Please design the spring that drops a ratchet pawl behind each tooth in a fly reel. Positions are from the reel's axis, seen from the crank.

The spring has its own 5 mm post at x 47.7, y 3.1, with 3.3 mm of height between floor and head. The pawl pivots at x 45, y −14, and its tip is 14.5 mm from there. Its outer edge is an arc of 12 mm radius centred at x 38.2, y −11.1, and that edge is where to push, toward the axis. The only thing to react against is the housing's round wall, at radius 56.6.

Each tooth lifts the pawl by about 8°, thousands of times a day. Something under 1 N at the tip is plenty, since more only makes winding rough. In a knock the pawl must not fly far out. Salt water and grease; 600 a year.

A torsion spring round the post needs no fixing of its own: the post holds the coil, one leg lies on the pawl and the tail leans on the wall. I use 0.55 mm stainless spring wire, 301, bent on a coiler.

The coil has a 3.075 mm mean radius, which leaves 0.3 mm all round the 5 mm post. Two and a half turns at 0.85 mm pitch stand 2.7 mm high, inside the 3.3 mm available. The leg is 10 mm long and runs 2.5 mm past its contact point, so it stays on the pawl's arc as that lifts.

The spring is made 25° more open than it sits. The coil alone then gives about 7.5 N mm. The leg bends too, and I expect about 0.3 N at the pawl's tip with the pawl down, to be tested. On top of a tooth the leg has turned 8.5° further and touches the pawl 4.7 mm from the coil instead of 7.5 mm, so the tip presses about 2.5 times as hard, with 0.75 N where under 1 N is wanted. That sets the wire: a spring of 0.7 mm wire is 2.7 times as stiff, and would press with 0.8 N with the pawl down but 2 N on top of a tooth. In a knock the pawl meets the coil, which is backed by its post.

The model, in CadQuery:

```python
"""Pawl spring. Coiled round its post, which also stops the pawl in a knock: the leg lies on the pawl's back, the tail on the wall.

Drawn as it sits; the origin is on the post's axis, level with the middle of the leg's wire, and z points to the crank.
"""

from math import cos, radians, sin, sqrt
import cadquery as cq

REAR_BORE = 113.2
PIVOT = cq.Vector(45, -14)
PAWL_NOSE = cq.Vector(40.4, -0.3)
PAWL_BOSS_R = 4.6
PAWL_TIP_R = 1
PAWL_BACK_R = 12
WIRE_D, EYE_R, COIL_PITCH, LEG, LEG_OVERHANG = 0.55, 3.075, 0.85, 7.5, 2.5  # EYE_R + WIRE_D / 2 suits the post's place
LEG_SLANT = 30
WRAP = 905


def polar(radius, angle):
    return cq.Vector(radius * cos(radians(angle)), radius * sin(radians(angle)))


def meet(a, ra, b, rb):
    """The point ra from a and rb from b, on the left of the way from a to b."""
    span, way = (b - a).Length, (b - a).normalized()
    along = (ra**2 - rb**2 + span**2) / (2 * span)
    return a + way * along + cq.Vector(-way.y, way.x) * sqrt(ra**2 - along**2)


def run_out(start, way, radius):
    """Where a line from start leaves the circle about the reel's axis."""
    return start + way * (sqrt(radius**2 - start.cross(way).Length ** 2) - start.dot(way))


PAWL_TIP = PAWL_NOSE - PIVOT
PAWL_BACK = meet(cq.Vector(), PAWL_BACK_R - PAWL_BOSS_R, PAWL_TIP, PAWL_BACK_R - PAWL_TIP_R)
LEG_WAY, TAIL_WAY = polar(1, LEG_SLANT + 90), polar(1, LEG_SLANT + 90 - WRAP)
LEG_ROOT = PIVOT + PAWL_BACK + polar(PAWL_BACK_R + WIRE_D / 2, LEG_SLANT) + LEG_WAY * LEG
LEG_END = LEG_ROOT - LEG_WAY * (LEG + LEG_OVERHANG)
EYE = LEG_ROOT + polar(EYE_R, LEG_SLANT)
TAIL_ROOT, TAIL_SIDE = EYE - polar(EYE_R, LEG_SLANT - WRAP), polar(WIRE_D / 2, LEG_SLANT - WRAP)
TAIL_END = run_out(TAIL_ROOT - TAIL_SIDE, TAIL_WAY, REAR_BORE / 2) + TAIL_SIDE
COIL_RISE = cq.Vector(0, 0, COIL_PITCH * WRAP / 360)

leg = cq.Edge.makeLine(LEG_END - EYE, LEG_ROOT - EYE)
coil = cq.Wire.makeHelix(COIL_PITCH, COIL_RISE.z, EYE_R, lefthand=True).moved(
    cq.Location(cq.Vector(0, 0, 0), cq.Vector(0, 0, 1), LEG_SLANT + 180)
)
tail = cq.Edge.makeLine(TAIL_ROOT - EYE + COIL_RISE, TAIL_END - EYE + COIL_RISE)
path = cq.Wire.combine([leg, coil, tail])[0]

result = (
    cq.Workplane(cq.Plane(origin=LEG_END - EYE, normal=LEG_WAY))
    .circle(WIRE_D / 2)
    .sweep(cq.Workplane(obj=path), transition="transformed")
)
```
